A running robot's leg hangs between two side members under the hip. This is the one nearer the body's middle, and the hip drive turns the thigh against it.

Datum: the hip pitch axis, in the plane where this part meets its neighbours; y aft, z up.

- Drive hub, on the axis: 19.96 mm spigot 3 mm high, six M6 threads 11 mm deep and three 4 mm dowels on a 42 mm circle, dowels midway between threads, one thread straight above the axis and one dowel straight aft of it (forward on the other leg).
- Bridge above: its end face lies in the same plane, z 54 to 78, y ±32, with M6 threads at y −20, 0 and 20, z 68, and 4 mm dowels at y ±10, z 63.
- All dowels stand out by 6 mm.
- The thigh swings 1 mm behind that plane.
- Loads: 130 N m about the axis and 2.4 kN upward at each running step.
- 200 a year.

Hub and bridge meet the cheek in one plane, so it is a flat plate, milled from both faces in 7075-T6, tumbled and anodised.

It is 10 mm thick so that all screw heads sink in: 7 mm at the hub, with 3 mm left under them, and 6.2 mm at the bridge. Nothing then catches the other leg.

The outline is a 38 mm radius round the axis, joined by straight flanks to a 54 mm wide top. Below the bridge it is about 60 mm wide, so 130 N m bends it to 130,000 / (10 × 60² / 6) = 22 MPa.

A 20 mm bore centres the hub. The dowel holes are reamed to 4.03 mm and are 6.5 mm deep, so the plate slides onto pins already pressed into its neighbours. The dowels also back up the screws if their friction gives.

The model, in build123d:

```python
"""Inner cheek, as on the left leg: x outward, y aft, z up.
The origin lies on the hip roll axis, 118 above the pitch axis; the face that meets hub and bridge is at x = -48."""

import math
from collections import namedtuple
from types import SimpleNamespace
from build123d import *

X, Y, Z = Vector(1, 0, 0), Vector(0, 1, 0), Vector(0, 0, 1)
HIP_DROP = 118  # roll axis to pitch axis
CLEARANCE = {2: 2.4, 2.5: 2.9, 2.9: 3.4, 3: 3.4, 4: 4.5, 5: 5.5, 6: 6.6}
HEAD = {2: 3.8, 2.5: 4.5, 2.9: 5.5, 3: 5.5, 4: 7, 5: 8.5, 6: 10}
LEAD_IN = 0.4
BALL_BEARINGS = {"688": (8, 16, 5, 10.6), "6801": (12, 21, 5, 14.9), "6804": (20, 32, 7, 23.8), "6902": (15, 28, 7, 19.2)}  # bore, outside, width, inner ring
BEARING_FITS = {size: (bore + 0.005, outside - 0.01, width) for size, (bore, outside, width, _) in BALL_BEARINGS.items()}  # journal k5, seat M7, width
Bolts = namedtuple("Bolts", "points way d length grip sink kind", defaults=(0, "ISO4762"))
DOWEL_D, DOWEL_L = 4, 12
DOWEL_PLAY = 0.03  # an oversize reamer, in the piece that slides onto the dowels
Dowels = namedtuple("Dowels", "points way d length", defaults=(DOWEL_D, DOWEL_L))


def circle_points(plane, d, angles):
    return [plane.from_local_coords((d / 2 * math.cos(math.radians(a)), d / 2 * math.sin(math.radians(a)), 0)) for a in angles]


def sided(v, k):
    x, y, z = v
    return Vector(k * x, y, z)


def mirrored(pattern, k=-1):
    return pattern._replace(points=[sided(p, k) for p in pattern.points], way=sided(pattern.way, k))


NOSE_LIP = 2
RING_PILOT = 1.5  # the ring gear centres the nose on the housing
MAGNET_OVERHANG = 2
MAGNET_GAP = 0.4
POLE_RING_HUB = (10.4, 3.6)
BOARD = 1.6
HUB_ANGLES = range(0, 360, 60)
CARRIER_SCREW_ANGLES = (30, 150, 270)
PLANET_ANGLES = (90, 210, 330)
CORNER_ANGLES = (45, 135, 225, 315)
NOSE_SCREW_ANGLES = (90, 270)


def drive(**sizes):
    """A drive's sizes, and the stations along its axis that follow from them."""
    d = SimpleNamespace(**sizes)
    d.ratio = math.prod(ratio for ratio, _, _ in d.stages)
    d.journal, d.seat, d.bearing_width, _ = BALL_BEARINGS[d.bearing]
    d.journal_fit, d.seat_fit, _ = BEARING_FITS[d.bearing]
    d.roller_end = -NOSE_LIP - d.roller_width
    d.front = d.roller_end - RING_PILOT
    d.gear_end = d.roller_end - d.gear_length
    d.gear_bore = d.gear * 0.86
    d.stack_start = d.gear_end - d.web - 1 - d.winding
    d.stack_end = d.stack_start - d.stack
    d.rear = d.stack_end - d.winding - 2
    d.front_bearing = d.gear_end - 1 - d.bearing_width
    d.collar = d.stack_end - MAGNET_OVERHANG
    d.rear_bearing = d.collar - 1.5 - d.bearing_width
    d.tail = d.rear_bearing - POLE_RING_HUB[1]
    d.board = d.tail - MAGNET_GAP
    d.lid = d.board - d.room
    d.lip, d.pilot = d.hub + 0.4, d.hub + 7.4
    d.sockets = dict(zip(("J1", "J2"), sizes.get("sockets_at", (d.window / 4 - 0.5, 0.5 - d.window / 4))))
    d.lead_circle = (d.stator + d.stator_bore) / 2 - d.rim + 1.3
    d.carrier_screws = Bolts(circle_points(Plane.XY.offset(d.roller_end), d.carrier_circle, CARRIER_SCREW_ANGLES), Z, *d.carrier_screw)
    d.nose_screws = Bolts(circle_points(Plane.XY.offset(d.front), d.mount_circle, NOSE_SCREW_ANGLES), Z, *d.nose_screw)
    d.cover_screws = Bolts(circle_points(Plane.XY.offset(d.rear), (d.outside + d.stator) / 2, CORNER_ANGLES), -Z, *d.cover_screw)
    d.board_screws = Bolts(circle_points(Plane.XY.offset(d.board), d.board_d - 6.5, d.board_angles), -Z, *d.board_screw, BOARD)
    return d


LARGE_FRAME = dict(size="Large", outside=96, roller_bore=50, roller_outside=80, roller_width=13, roller_circle=64.3, roller=4.9, shim=70, gear=80, peg=5, dowel=(DOWEL_D, DOWEL_L),
                   web=3, stator=85, stator_bore=63, rotor_bore=51, winding=5.5, rim=2.2, lead=2.6, awg=12, bearing="6801", hub=60.6, hub_circle=42, hub_screw=6, hub_thread=9, spigot=20,
                   spigot_height=3, carrier_circle=36, carrier_pin=6, carrier_screw=(5, 20, 14, 40), mount_circle=88, mount_angles=[22.5 + a for a in range(0, 360, 45)],
                   nose_screw=(3, 16, 11, 6), cover_screw=(3, 20, 14.5, 8), board_d=78, board_angles=(60, 130, 230, 300), board_screw=(2.5, 5), room=12.8, lid_wall=1.5, window=32, tongue=44, latch=15, notch=5)
HIP_FRAME = dict(LARGE_FRAME, name="Hip", motor="Hip", stack=13, amps=12, gear_length=20, stages=((6, 3, 3), (6, 3, 7.3)), rod=50, plate=8, mount_screw=(4, 30, 3.8))
HIP = drive(**HIP_FRAME, driver="Large")


def hub_bolts(d, seat, length, thick):
    """Through a link of that thickness into the hub."""
    grip = length - d.hub_thread
    return Bolts(circle_points(seat.offset(d.plate + 1), d.hub_circle, HUB_ANGLES), seat.z_dir, d.hub_screw, length, grip, thick - grip)


def hub_dowels(d, seat):
    """They clock the link, and carry the peak torque should the screws' friction give."""
    return Dowels(circle_points(seat.offset(d.plate + 1), d.hub_circle, PLANET_ANGLES), seat.z_dir, *d.dowel)


YAW_SEAT = Plane((0, 0, -31), -X - Y, -Z)
FORK_TOP = YAW_SEAT.origin.Z - HIP.plate - 1
FORK_HALF = 48
CHEEK = 10
CHEEK_TOP = 27
CHEEK_R = 38
CHEEK_BOLTS = Bolts([(FORK_HALF, y, FORK_TOP - 10) for y in (-20, 0, 20)], X, 6, 16, 3.8, 6.2)
CHEEK_DOWELS = Dowels([(FORK_HALF, y, FORK_TOP - 15) for y in (-10, 10)], X)
THIGH_HALF = 47
PITCH_HUB = Plane((HIP.plate - THIGH_HALF, 0, -HIP_DROP), Z, -X)
PITCH_BOLTS = hub_bolts(HIP, PITCH_HUB, 12, CHEEK)


def side_view(x):
    """Sketch in (y, z); extrudes toward +x."""
    return Plane.YZ.offset(x)


def belt(circles, mode=Mode.ADD):
    """The outline that runs anticlockwise round circles (u, v, radius); it passes inside those with a negative radius."""
    spans = []
    for (*a, ra), (*b, rb) in zip(circles, circles[1:] + circles[:1]):
        run = Vector(*b) - Vector(*a)
        way = run.normalized().rotate(Axis.Z, math.degrees(math.asin((ra - rb) / run.length)))
        spans.append((Vector(*a) + way.cross(Z) * ra, Vector(*b) + way.cross(Z) * rb, way))
    edges = []
    for (start, end, way), (onward, _, _) in zip(spans, spans[1:] + spans[:1]):
        edges.append(Edge.make_line(start, end))
        if (onward - end).length > 1e-6:
            edges.append(Edge.make_tangent_arc(end, way, onward))
    add(Face(Wire(edges)), mode=mode)


def rounds(points, way, d, start, end, mode=Mode.ADD):
    """A cylinder at each point, from start to end along way."""
    with Locations(*[Plane(Vector(p) + way * (start + end) / 2, z_dir=way) for p in points]):
        Cylinder(d / 2, abs(end - start), mode=mode)


def holes(points, way, d, start, end):
    rounds(points, way, d, start, end, Mode.SUBTRACT)


def bores(points, way, d, depth):
    """Seats with a lead-in, sunk into the face that looks along way."""
    holes(points, way, d, -depth, 0)
    with Locations(*[Plane(Vector(p) - way * LEAD_IN / 2, z_dir=way) for p in points]):
        Cone(d / 2, d / 2 + LEAD_IN, LEAD_IN, mode=Mode.SUBTRACT)


def clearance(*patterns):
    for b in patterns:
        holes(b.points, b.way, CLEARANCE[b.d], 0, b.grip)
        if b.sink:
            holes(b.points, b.way, HEAD[b.d] + 0.6, b.grip, b.grip + b.sink)


def dowelled(*patterns):
    for pins in patterns:
        depth = pins.length / 2 + 0.5
        holes(pins.points, pins.way, pins.d, -depth, depth)


def slid_on(*patterns):
    """Holes of the piece that slides onto pressed dowels."""
    dowelled(*[pins._replace(d=pins.d + DOWEL_PLAY) for pins in patterns])


def hub_seat(d, seat, bolts):
    """Pilot, screw and dowel holes in the link that a hub turns."""
    bores([seat.offset(d.plate + 1).origin], -seat.z_dir, d.spigot, bolts.grip + bolts.sink)
    clearance(bolts)
    slid_on(hub_dowels(d, seat))


def cheek_outline():
    belt([(CHEEK_TOP - 3, FORK_TOP - 3, 3), (3 - CHEEK_TOP, FORK_TOP - 3, 3), (0, -HIP_DROP, CHEEK_R)])


with BuildPart() as cheek:
    with BuildSketch(side_view(-FORK_HALF - CHEEK)):
        cheek_outline()
    extrude(amount=CHEEK)
    hub_seat(HIP, PITCH_HUB, PITCH_BOLTS)
    clearance(mirrored(CHEEK_BOLTS))
    slid_on(mirrored(CHEEK_DOWELS))

result = cheek.part
```
